An electric actuator tips the body of a small carrier. Its lower end is pinned between two upright plates inside the steel hull; please design that plate. One shape serves both sides, 40 a year.

Datum is the pin's axis, with forward and up positive. The pin is 12 mm. The hull's floor lies 50 mm below. A 40 mm square steel tube with 6 mm corner radii lies across the floor, and its rear face is 48 mm ahead. Weld to both. The actuator's eye is 32 mm wide, and the plates stand 33 mm apart.

The actuator pushes with up to 10 kN, shared by the two plates. It leans to the rear, at 38 degrees above the floor with the body down and 55 degrees with it raised. Its gear housing, wider than the fork, begins 20 mm from the pin's axis. The bay is wet.

The thrust runs forward and down. With the body down it is 7.9 kN forward and 6.1 kN down for the pair, so the plate should lead straight into the cross tube as well as the floor.

I cut it from 8 mm mild steel plate, which welds readily to the hull. Bare, it would rust in the wet bay, so it is painted with the hull after welding. The pin then bears on it with 5,000 / (12 x 8) = 52 MPa. The hole is 12.2 mm.

The eye has a radius of 17 mm. That leaves 3 mm to the gear housing at every angle of the actuator, and about 11 mm of metal round the hole. From the eye, two straight flanks run as tangents to the ends of the foot, so there are no notches in the load's path.

The foot is 83 mm long on the floor, from 35 mm behind the pin to the tube. Its front edge stands 34 mm high against the tube and stops where the tube's upper corner starts to curve away, so the weld ends on a flat face.

The part in CadQuery (millimetres):

```python
"""Ram foot."""

import math
import cadquery as cq

HULL_Z = 178
TUB_T = 2
FLOOR_Z = HULL_Z + TUB_T
HULL_BEAM = 40
HULL_BEAM_R = 6
RAM_Y = 978
RAM_Z = 230
RAM_HOLE = 12.2
RAM_LUG_T = 8
RAM_LUG_R = 17
RAM_BEAM_Y = 1026


def polar(r, degrees, about=(0, 0)):
    return about[0] + r * math.cos(math.radians(degrees)), about[1] + r * math.sin(math.radians(degrees))


def lug(radius, foot, bore, t):
    """A plate with a round eye at the origin, whose flanks run as tangents to the two ends of its foot."""
    flanks = [polar(radius, math.degrees(math.atan2(y, x) + way * math.acos(radius / math.hypot(x, y)))) for (x, y), way in ((foot[-1], 1), (foot[0], -1))]
    angles = [math.degrees(math.atan2(y, x)) for x, y in flanks]
    return (
        cq.Workplane("XY")
        .polyline([flanks[1], *foot, flanks[0]])
        .threePointArc(polar(radius, angles[0] + (angles[1] - angles[0]) % 360 / 2), flanks[1])
        .close()
        .moveTo(0, 0)
        .circle(bore / 2)
        .extrude(t)
    )


beam_y, floor = RAM_BEAM_Y - RAM_Y, FLOOR_Z - RAM_Z

result = lug(RAM_LUG_R, [(-35, floor), (beam_y, floor), (beam_y, floor + HULL_BEAM - HULL_BEAM_R)], RAM_HOLE, RAM_LUG_T)
```
